The blade of an outdoor switch is two parallel bars, 30 mm wide, with inner faces 31.6 mm apart. Design the piece that hinges it on a 32 mm wide copper plate, held by two M8 socket screws 57.2 mm apart. From the point midway between the screws on the plate's top, the 10 mm hinge shank lies 19 mm up and 11 mm toward the side where the shut blade lies. Between the bars, 29 mm from the hinge, is a cross sleeve 7 mm in diameter and 30.5 mm long. It must stop the blade square to the plate, pressing with up to 1.7 kN, and swing freely through the other 90°. Springs squeeze the bars together at the hinge with about 500 N. We make 3,000 a year.

A U of 3 mm stainless 304 stands between the bars. It is 31.5 mm wide, so the springs bring both bars on to its cheeks, and their friction steadies the blade.

The stop is a horn on each cheek, up to 56 mm high. Its edge lies 3.5 mm past the hinge line, the sleeve's radius, so the blade stops square. Each horn takes 0.85 kN about 5.5 mm above its root, where it is 13 mm wide: 850 × 5.5 / (3 × 13² / 6) = 55 MPa.

The rest of the outline keeps clear of the sleeve's path. The cheek stays within the sweep's inner radius of 25.5 mm, then drops to 18 mm high with a 5 mm corner, where the sleeve comes to rest.

With cheeks this tall and only 25.5 mm between them, the U would close round a brake's punch, so it is stamped. The 10.2 mm pivot is drilled through both cheeks after bending, to keep the holes in line.

The part in OpenSCAD (millimetres):

```openscad
// Hinge bracket.

$fn = 96;
eps = 0.01;

M8_FIT = 8.2;
BOLT_CIRCLE = 57.2;
PLATE_W = 32;
GRIP = 0.2;  // the copper plate's end is turned up, and each of its edges bends a bar out so far when the blade shuts
GAP = PLATE_W - 2 * GRIP;  // between the bars
BRACKET_L = 76;
BRACKET_W = GAP - 0.1;  // the hinge springs draw the bars on to the cheeks
BRACKET_T = 3;
BRACKET_R = 3;
PIVOT_X = -11;
PIVOT_H = 19;
PIVOT_HOLE = 10.2;
STOP_SLEEVE_D = 7;
HORN_X = PIVOT_X + STOP_SLEEVE_D / 2;
CHEEK = [[-BRACKET_L / 2, 18, 5], [-25.5, 18, 2], [-25.5, 39, 9], [HORN_X, 42.5, 2],  // the friction face behind the bars
         [HORN_X, 56, 3], [7, 41, 30], [15, 27, 3], [BRACKET_L / 2, 27, 5]];

function xy(corner) = [corner[0], corner[1]];
function unit(v) = v / norm(v);

// The points of an arc of radius r that rounds corner b between a and c.
function arc(a, b, c, r) =
    let (u = unit(a - b),
         v = unit(c - b),
         half = acos(u * v) / 2,
         centre = b + unit(u + v) * r / sin(half),
         from = b + u * r / tan(half) - centre,
         start = atan2(from[1], from[0]),
         turn = sign(cross(b - a, c - b)) * (180 - 2 * half),
         n = ceil($fn * abs(turn) / 360))
    [for (i = [0 : n]) centre + r * [cos(start + turn * i / n), sin(start + turn * i / n)]];

// A face through corners [x, y] or [x, y, radius].
module rounded(corners) {
    n = len(corners);
    polygon([for (i = [0 : n - 1])
        each len(corners[i]) == 3
            ? arc(xy(corners[(i + n - 1) % n]), xy(corners[i]), xy(corners[(i + 1) % n]), corners[i][2])
            : [corners[i]]]);
}

// The corners of one half, and their mirror images.
function mirrored(half) = concat(half,
    [for (i = [len(half) - 1 : -1 : 0])
        [-half[i][0], for (k = [1 : len(half[i]) - 1]) half[i][k]]]);

// The section of a bent U.
module channel(width, height, t, r) {
    rounded(mirrored([[width / 2, 0, r + t], [width / 2, height], [width / 2 - t, height], [width / 2 - t, t, r]]));
}

module bracket() {
    difference() {
        intersection() {
            rotate([90, 0, 90])
                linear_extrude(BRACKET_L, center = true)
                    channel(BRACKET_W, BRACKET_L, BRACKET_T, BRACKET_R);
            rotate([90, 0, 0])
                linear_extrude(2 * GAP, center = true)
                    difference() {
                        rounded([[-BRACKET_L / 2, 0], each CHEEK, [BRACKET_L / 2, 0]]);
                        translate([PIVOT_X, PIVOT_H])
                            circle(d = PIVOT_HOLE);
                    }
        }
        for (x = [-BOLT_CIRCLE / 2, BOLT_CIRCLE / 2])
            translate([x, 0, -eps])
                cylinder(d = M8_FIT, h = BRACKET_T + 2 * eps);
    }
}

bracket();
```
